In the fuse bays each branch cable rises beside a fuse mounting that turns over through 180°. If the cable wanders sideways, the mounting hits it. Design a guide that keeps the cable in its lane but lets it be laid in from the front, and lifted out again, without tools.

Heights are above the pad; sideways, measure from the middle of the lane. The wall is flat from 9 mm up to 190 mm. The cable is 34 mm thick and stands 215 mm out from the wall. It should be held at 120 mm height, where it also acts as a loose pivot: the elbow on its upper end swings 8° from its connection to its parking place. The mountings sweep down to 145 mm and come within 37 mm of the middle, on one or both sides. The cable's earth lead will be tied to the guide.

The bay is open to the ground below, so it is always damp. 9,000 a year.

A fork that is open to the front holds the cable sideways and lets it in and out by hand. It is bent from one length of 9.5 mm stainless rod, whose round surface doesn't cut the cable's jacket. A plain cut would leave sharp edges at the prongs' ends, which can cut the jacket or a hand as the cable is laid in, so the ends are rounded to a 2 mm radius. It stays uncoated, since the cable would rub paint off.

The prongs are 64 mm apart between centres, which leaves a gap of 54.5 mm. The 34 mm cable has 10 mm on each side, enough to lean by 8°. Pressed against one prong, its edge is 27 mm from the middle, about 10 mm short of the mounting.

The prongs reach 260 mm out, 28 mm past the cable's far side, so it doesn't slip out by itself. Their tops are at 125 mm, 20 mm below the mounting's sweep.

At the wall both prongs turn down and join in a loop 70 mm deep. It lies flat on the sheet, gives length for welding, and keeps the prongs from tipping. The bends have a 20 mm radius.

The model, in CadQuery:

```python
"""Cable guide. A fork that keeps a branch cable out of the mounting's swing.
x = 0 is the middle of the lane, y points up from the prongs' middle line, 120 above the pad, and z points out from the wall's face, z = 0"""

import cadquery as cq

CABLE_GUIDE_W = 64
CABLE_GUIDE_OUT = 260
CABLE_GUIDE_FOOT = 70
ROD_D = 9.525
ROD_BEND = 20
ROD_END_R = 2


def symmetric(points):
    """The points of a right half, after their mirror images."""
    return [(-u, *rest) for u, *rest in reversed(points)] + points


GUIDE_PATH = symmetric([(CABLE_GUIDE_W / 2, *p) for p in ((-CABLE_GUIDE_FOOT, ROD_D / 2), (0, ROD_D / 2), (0, CABLE_GUIDE_OUT))])

path = cq.Wire.makePolygon([cq.Vector(*p) for p in GUIDE_PATH]).fillet(ROD_BEND)

guide = cq.Workplane("XY", origin=GUIDE_PATH[0]).circle(ROD_D / 2).sweep(path)
guide = guide.faces(">Z").edges().fillet(ROD_END_R)  # the prongs' ends, which the cable and the hand pass

result = guide
```
